A servo reads its output angle with a small potentiometer, and any slack between the two makes the arm hunt. Upward from the potentiometer's mounting face, its 1.5 mm shaft has a flat (0.4 mm from the axis) from 1.4 mm to its end at 2.9 mm; the output's tang, 2.3 mm across with one flat 0.55 mm from the axis, comes down from 5.7 to 3.9 mm, and the space between 1.2 and 5.8 mm is a bore 4.9 mm wide. At mid-travel both flats face the same way. The link turns 90 degrees each way against 1 mN m, must go together blind and in one position only, and may not push the output shaft along its axis; the yearly number is 20,000.

Taking up slack without thrust calls for a sideways spring, so I mould the link in acetal, which is springy and slides well on steel.

The hub is 4.0 mm across and 1.5 mm long. Its D-shaped bore is 0.04 mm tight on the potentiometer's shaft. From it rise two jaws, one flat and one hollow, that match the tang's flat and its round back. The tang enters one way round only, helped by 0.3 mm lead-ins.

Only a throat near each jaw's tip touches, 2.2 mm above the hub, and it is moulded 0.05 mm into the tang's space. The jaws are 0.8 mm thick at the root, where this bends them by about 1.2% strain. I estimate 3.2 N on each, to be tested. On a flat that reaches 1.0 mm from the axis, that resists about 3 mN m before it gives; the wiper needs 1. The acetal will relax, and the margin allows for it.

The model, in CadQuery:

```python
"""Coupler. The hub is pressed onto the potentiometer's shaft. The output's tang slides between two sprung jaws, a flat and a hollow one:
it goes in one way round only, and turns the wiper without play and without thrust.
Origin on the axis, in the hub's underside, 1.4 mm above the potentiometer's mounting face"""

import math

import cadquery as cq

TANG_D = 2.3
TANG_FLAT = 0.55
COUPLER_D = 4.0
COUPLER_L = 4.0
COUPLER_HUB_L = 1.5
COUPLER_PRESS = 0.04
JAW_W, JAW_ARC, JAW_GRIP, JAW_RELIEF, JAW_LEAD = 2.6, 110, 0.05, 0.05, 0.3  # the jaws press with 3.2 N and slide at 1.3 N
JAW_T = (COUPLER_D - TANG_D) / 2
LEAD_IN = 0.15
POT_SHAFT_D = 1.5
POT_FLAT = 0.4


def d_shape(diameter, flat):
    """A circle with one flat, which faces +Y at this distance from the centre."""
    x = math.sqrt((diameter / 2) ** 2 - flat ** 2)
    return cq.Workplane("XY").moveTo(-x, flat).threePointArc((0, -diameter / 2), (x, flat)).close()


def jaw_section(face):
    """A jaw of the coupler in the plane x = 0: only its throat touches the tang, whose face lies this far out along +Y."""
    return cq.Workplane("YZ").polyline([
        (face + JAW_RELIEF, COUPLER_HUB_L), (face + JAW_T, COUPLER_HUB_L), (face + JAW_T, COUPLER_L),
        (face + JAW_LEAD, COUPLER_L), (face - JAW_GRIP, COUPLER_L - JAW_LEAD)]).close()


flat_jaw = jaw_section(TANG_FLAT).extrude(JAW_W / 2, both=True)
hollow_jaw = (
    jaw_section(TANG_D / 2)
    .revolve(JAW_ARC, (0, 0, 0), (0, 1, 0))
    .rotate((0, 0, 0), (0, 0, 1), 180 - JAW_ARC / 2)
)

coupler = (
    cq.Workplane("XY")
    .circle(COUPLER_D / 2)
    .extrude(COUPLER_HUB_L)
    .cut(d_shape(POT_SHAFT_D - COUPLER_PRESS, POT_FLAT - COUPLER_PRESS / 2).extrude(COUPLER_HUB_L))
    .faces("<Z")
    .edges(cq.selectors.BoxSelector((-POT_SHAFT_D, -POT_SHAFT_D, -1), (POT_SHAFT_D, POT_SHAFT_D, 1), boundingbox=True))
    .chamfer(LEAD_IN)
    .union(flat_jaw)
    .union(hollow_jaw)
)

result = coupler
```
